- Sits between a metal push button and a small electrical switch, and passes on the push.
- Datum: the button's flat back, on the button's axis. The back is an obround 13 x 8 mm.
- The switch plunger, 2 x 1.2 mm, waits on the same axis 1.5 mm behind the datum. There should be no free play.
- A circuit board's top face lies 2.35 mm below the axis; stay clear of it.
- The button travels 0.9 mm to a hard stop. The plunger travels only 0.25 mm and clicks at up to 2.6 N.
- The click must come before the stop, even when parts scatter by 0.3 mm, and the switch should never see more than 15 N.
- It also helps push the button back.
- Indoors, up to about 70 °C, for years.
- Needed: 50,000 a year, fitted by hand without tools.

The button moves 0.65 mm further than the switch can, so this part has to absorb the difference softly. EPDM of 40 Shore A keeps its spring when warm. It is cut with a steel-rule die from self-adhesive sheet, so it simply sticks to the button.

The 1.5 mm thickness fills the gap. Under the small plunger it gives an estimated 0.12 mm/N, still to be tested. The click then comes at 0.25 + 2.6 x 0.12 = 0.56 mm, which leaves 0.34 mm for scatter. At the stop the switch feels about 0.65 / 0.12 = 5.4 N.

A face of 6 x 3 mm covers the plunger with room for careless placing and stays 0.85 mm above the board. The corners are R0.5, for the bent steel rule.

The model, in CadQuery:

```python
"""Button cushion."""

import cadquery as cq

CUSHION, CUSHION_T = (6, 3, 0.5), 1.5  # between button and plunger; it gives 0.12 a newton

length, width, radius = CUSHION

result = (
    cq.Workplane("XY")
    .rect(length, width)
    .extrude(-CUSHION_T)
    .edges("|Z")
    .fillet(radius)
)
```
